- Foot of a floor-mounted robot arm; it also houses the arm's connectors. 300 a year, in coolant-wet halls.
- Datum: floor level and the arm's vertical axis, x forward.
- Floor: four M20 anchors on a 464 mm square; two 16 mm pins 592 mm apart on one diagonal.
- Steel ring, 524 mm across: seat at height 160, spigot 420 mm, 24 M16 screws on a 476 mm circle.
- Stop bar, 50 mm, lying crosswise at x −335, height 290.5: held at both ends, 318 mm free between. A crash pushes either holder outward with 90 kN.
- The bar's slider needs a flat guide at height 250.
- Connector drawer at the rear, centred at height 116: body 180 × 168 mm, flange 232 × 220 mm, eight M6 screws.
- Also on the ring, with angles from forward toward the left: a 10 mm dowel at radius 222, 90°; a drain plug at 135°, height 169, reached through the base's rim.
- Small parts: a 6 mm gauge pin from the turret into the rim's top, at radius 270, 7°; a zero-mark strip on the rim's front, two M4 screws at ±18.5°, height 164; an M12 earth screw on the right, height 66.
- Turning above: the turret from height 344; within radius 290, from 285.
- Emergency stop: 10 kN m tilting. Weight above: up to 8 kN.

The base must spread a tilting moment to four anchors and hold a crash stop. 10 kN m over 464 mm puts about 11 kN on each of two anchors. With the arm over one foot, the lever is the 656 mm diagonal, and the opposite anchor alone takes about 15 kN. Both are modest for M20.

It is a ductile iron sand casting, open below so that one core forms the inside. The round body tapers from 576 to 556 mm with 13 mm walls. The deck under the ring is 24 mm thick, so the M16 holes have 1.5 diameters of thread. Four feet carry the anchors, and shallow arches on three sides lift the rim off the floor between them.

A box at the rear takes the drawer. Its 18 mm roof is the slider's guide, and its sides rise as two 40 mm lugs for the bar. If one lug took the whole crash, its 86 × 40 mm section just above the roof would see 90,000 × 35 / (86 × 40² / 6) = 137 MPa. Ductile iron bears that, where grey iron could crack.

The model, in CadQuery:

```python
"""Base."""

import math
import cadquery as cq

DRAFT = 1.5  # on cast walls
SLOPE = math.tan(math.radians(DRAFT))
STOCK = 3  # on cast faces that are machined
LEAD_IN = 0.8
MASTER_D = 6  # each axis is mastered by a gauge pin through a pair of reamed holes
TIGHT = 0.012  # the interference of bearing rings, dowels and keys


def level(z, x=0, y=0):
    return cq.Plane((x, y, z), (1, 0, 0), (0, 0, 1))


def across(y, x=0, z=0):
    """Square to y, looking to the right; its sketch axes are x and z."""
    return cq.Plane((x, y, z), (1, 0, 0), (0, -1, 0))


def ahead(x, y=0, z=0):
    """Square to x, looking forward; its sketch axes are y and z."""
    return cq.Plane((x, y, z), (0, 1, 0), (1, 0, 0))


def polar(r, angle, centre=(0, 0)):
    return centre[0] + r * math.cos(math.radians(angle)), centre[1] + r * math.sin(math.radians(angle))


def ring_of(r, count, start=0, centre=(0, 0)):
    return [polar(r, start + 360 * k / count, centre) for k in range(count)]


def corners(a, b):
    return [(a, b), (-a, b), (-a, -b), (a, -b)]


def outline(plane, points):
    """A pending wire of straight lines through (u, v); a third number rounds that corner."""
    face = cq.Face.makeFromWires(cq.Wire.makePolygon([cq.Vector(p[0], p[1], 0) for p in points], close=True))
    for u, v, *radius in points:
        if radius:
            spot = cq.Vector(u, v, 0)
            corner = min(face.Vertices(), key=lambda vertex: (vertex.Center() - spot).Length)
            face = face.fillet2D(radius[0], [corner])
    return cq.Workplane(plane).newObject([face.outerWire().moved(cq.Location(plane))]).toPending()


def spin(plane, points):
    """A round body from its half section, (r, height) about the plane's normal."""
    return outline(cq.Plane(plane.origin, plane.xDir, -plane.yDir), points).revolve(360, (0, 0, 0), (0, 1, 0))


def egg(plane, r0, r1, length):
    """Two circles, `length` apart along u, and their tangents."""
    angle = math.degrees(math.acos((r0 - r1) / length))
    a, b, c, d = polar(r0, angle), polar(r0, -angle), polar(r1, -angle, (length, 0)), polar(r1, angle, (length, 0))
    return cq.Workplane(plane).moveTo(*a).threePointArc((-r0, 0), b).lineTo(*c).threePointArc((length + r1, 0), d).close()


def holes(face, spots, d, depth, through=False):
    """Holes that enter `face` at `spots`, from the side of its normal. Threads are plain."""
    length = depth + STOCK * (2 if through else 1)
    return cq.Workplane(face).workplane(offset=STOCK).pushPoints(spots).circle(d / 2).extrude(-length)


def bore(mouth, d, depth):
    """A fitting bore with its lead-in, `depth` into the face `mouth`."""
    r = d / 2
    return spin(mouth, [(0, -depth), (r, -depth), (r, -LEAD_IN), (r + LEAD_IN, 0), (0, 0)])


def turn_z(angle):
    return cq.Location((0, 0, 0), (0, 0, 1), angle)


BASE_R, BASE_TOP_R, BASE_H = 288, 278, 180
BASE_WALL = 13
DECK_Z, DECK_T, DECK_BORE = 160, 24, 420  # the ring's seat
FOOT_AT, FOOT_R, FOOT_H, FOOT_SEAT_Z = 232, 44, 44, 36
ARCH_W, ARCH_H = 230, 20
BOX_BACK, BOX_TOP_BACK, BOX_FRONT, BOX_HALF, BOX_H = -395, -374, -286, 211, 250  # the connector box behind the base
BOX_NECK, BOX_ROOF, BOX_TOP = 150, 18, 338  # half its passage into the base; its sides rise as the two lugs of axis 1's stop
BOX_LEAN, PANEL_Z = math.atan2(BOX_TOP_BACK - BOX_BACK, BOX_TOP), 116
BOX_FACE = cq.Plane((BOX_BACK + PANEL_Z * math.tan(BOX_LEAN), 0, PANEL_Z), (0, -1, 0), (-math.cos(BOX_LEAN), 0, math.sin(BOX_LEAN)))
PANEL_WINDOW = (186, 174)
PANEL_SPOTS = [*corners(105, 99), (0, 99), (0, -99), (105, 0), (-105, 0)]
BASE_LEAN = math.degrees(math.atan2(BASE_R - BASE_TOP_R, BASE_H))
STRIP_Z = 164
STRIP_SCREW_ARC = 18.5
STRIP_R = BASE_R - STRIP_Z * math.tan(math.radians(BASE_LEAN)) + 0.1
STRIP_AT = cq.Location((STRIP_R, 0, STRIP_Z), (0, 1, 0), -BASE_LEAN) * cq.Location((-STRIP_R, 0, 0))
STRIP_FACES = [cq.Plane(STRIP_AT * turn_z(a) * cq.Location(ahead(STRIP_R))) for a in (-STRIP_SCREW_ARC, STRIP_SCREW_ARC)]
EARTH_FACE = cq.Plane(cq.Location((0, -BASE_R, 0), (1, 0, 0), -BASE_LEAN) * cq.Location(across(0, 0, 66)))
RING_D = 524
RING_SPOTS = ring_of(238, 24, 7.5)
RING_PIN = polar(222, 90)
DRAIN_ANGLE = 135
DRAIN_Z = 169
DRAIN_FACE = cq.Plane(turn_z(DRAIN_ANGLE) * cq.Location(ahead(BASE_TOP_R + 1, 0, DRAIN_Z)))
MASTER_1_SPOT = polar(270, 7)  # in the base's rim and the turret's plate, in line at zero
STOP_BAR_D = 50
STOP_BAR_X = -335
SLIDER_T, SLIDER_LENGTH, SLIDER_TRAVEL, SLIDER_GAP = 80, 70, 44, 0.5  # the roof, so close under it, keeps it from turning
CARTRIDGE = 51, 76, 80  # bore, outside, length
STOP_LUG_T, STOP_LUG_FILLET = 40, 4
STOP_BAR_Z = BOX_H + SLIDER_GAP + SLIDER_T / 2
STOP_LUG_Y = SLIDER_LENGTH / 2 + SLIDER_TRAVEL + CARTRIDGE[2]
STOP_LUG_FACES = [cq.Plane((STOP_BAR_X, side * (STOP_LUG_Y + STOP_LUG_T), STOP_BAR_Z), (1, 0, 0), (0, side, 0)) for side in (1, -1)]


def box_plan(z, inset=0, front=BOX_FRONT, half=BOX_HALF):
    back, half, r = BOX_BACK + z * math.tan(BOX_LEAN) + inset / math.cos(BOX_LEAN), half - SLOPE * z - inset, 16 - inset / 2
    return outline(level(z), [(back, -half, r), (front - SLOPE * z, -half, r), (front - SLOPE * z, half, r), (back, half, r)])


def box_body(bottom, top, *plan):
    """The connector box's drafted shape between two heights."""
    return cq.Workplane(obj=cq.Solid.makeLoft([box_plan(z, *plan).val() for z in (bottom, top)]))


def between_lugs():
    """The room between the stop's lugs."""
    half, top = STOP_LUG_Y, BOX_TOP + 1
    points = [(-half, top), (-half, BOX_H, STOP_LUG_FILLET), (half, BOX_H, STOP_LUG_FILLET), (half, top)]
    return outline(ahead(BOX_BACK), points).extrude(BOX_FRONT - BOX_BACK)


def is_foot_root(edge):
    """Whether the edge is where a foot meets the base's wall."""
    middle = edge.Center()
    return 1 - STOCK < middle.z < FOOT_H + 1 and math.hypot(middle.x, middle.y) < BASE_R + 1


def base_skin():
    skin = spin(level(0), [(0, -STOCK), (BASE_R + STOCK * (BASE_R - BASE_TOP_R) / BASE_H, -STOCK), (BASE_TOP_R, BASE_H, 5), (0, BASE_H)])
    foot = (
        egg(level(-STOCK, BASE_R - 85), 112, FOOT_R, FOOT_AT * math.sqrt(2) - BASE_R + 85)
        .extrude(FOOT_H + STOCK, taper=6)
        .faces(">Z").edges().fillet(9)
    )
    for angle in (45, 135, 225, 315):
        skin = skin.union(foot.rotate((0, 0, 0), (0, 0, 1), angle))
    skin = skin.edges().filter(is_foot_root).fillet(14)
    skin = skin.union(box_body(-STOCK, BOX_TOP)).faces(">Z").edges().fillet(5)
    return skin.union(box_body(-STOCK, BASE_H - 6, 0.5, -205, BOX_NECK))


def base_room():
    """The hollow under the deck and in the connector box, the arches between the feet, and the panel's window."""
    inner, under = BASE_R - BASE_WALL, DECK_Z - DECK_T
    lip = RING_D / 2 + 2 - STOCK
    room = spin(level(0), [(0, -10), (inner, -10), (inner - 8, under, 12), (DECK_BORE / 2 - STOCK, under), (DECK_BORE / 2 - STOCK, DECK_Z + STOCK),
                           (lip, DECK_Z + STOCK), (lip, BASE_H + 5), (0, BASE_H + 5)])
    for top, front, half in (BOX_H - BOX_ROOF, BOX_FRONT - BASE_WALL, BOX_HALF), (DECK_Z, -278, BOX_NECK), (under - 2, -220, BOX_NECK):
        room = room.union(box_body(-10, top, BASE_WALL, front, half))
    window = (
        outline(BOX_FACE, [(*corner, 12) for corner in corners(PANEL_WINDOW[0] / 2, PANEL_WINDOW[1] / 2)])
        .extrude(-BASE_WALL - 8)
        .translate(BOX_FACE.zDir * 4)
    )
    room = room.union(window)
    arch = (
        cq.Workplane(ahead(200))
        .moveTo(-ARCH_W / 2, -10)
        .threePointArc((0, ARCH_H), (ARCH_W / 2, -10))
        .close()
        .extrude(BASE_R - 195)
    )
    for angle in (-90, 0, 90):
        room = room.union(arch.rotate((0, 0, 0), (0, 0, 1), angle))
    return room


base = base_skin().cut(base_room()).cut(between_lugs())

# machined faces and bores
base = (
    base
    .cut(cq.Workplane(level(0, -50)).rect(720, 620).extrude(-STOCK - 1))
    .cut(cq.Workplane(level(DECK_Z)).circle(RING_D / 2 + 2).extrude(24))
    .cut(bore(level(DECK_Z), DECK_BORE, 6))
    .cut(cq.Workplane(level(FOOT_SEAT_Z)).pushPoints(corners(FOOT_AT, FOOT_AT)).circle(32).extrude(40))
)
for face in STOP_LUG_FACES:
    washer_seat = cq.Plane(face.origin + cq.Vector(0, 0, 20), face.xDir, face.zDir)
    base = base.cut(cq.Workplane(washer_seat).rect(130, 110).extrude(8))
    base = base.cut(bore(face, STOP_BAR_D, STOP_LUG_T + 1))

base = (
    base
    .cut(holes(level(FOOT_SEAT_Z), corners(FOOT_AT, FOOT_AT), 22, FOOT_SEAT_Z, through=True))  # for M20 anchor bolts
    # for the foundation's round and diamond pin, 16 h6
    .cut(cq.Workplane(level(-STOCK)).pushPoints(ring_of(296, 2, 45)).circle(8).extrude(20 + STOCK))
    .cut(holes(level(DECK_Z), RING_SPOTS, 16, DECK_T, through=True))
    .cut(holes(level(DECK_Z), [RING_PIN], 10 - TIGHT, 15))
    .cut(holes(BOX_FACE, PANEL_SPOTS, 6, BASE_WALL, through=True))
)
for face in STRIP_FACES:
    base = base.cut(holes(face, [(0, 0)], 4, 8))
base = (
    base
    .cut(holes(EARTH_FACE, [(0, 0)], 12, BASE_WALL, through=True))
    .cut(holes(DRAIN_FACE, [(0, 0)], 14, BASE_TOP_R - 1 - RING_D / 2, through=True))
    # the master hole, with its drill's point
    .cut(spin(level(BASE_H, *MASTER_1_SPOT), [(0, STOCK), (MASTER_D / 2, STOCK), (MASTER_D / 2, -10), (0, -10 - 0.3 * MASTER_D)]))
)

result = base
```
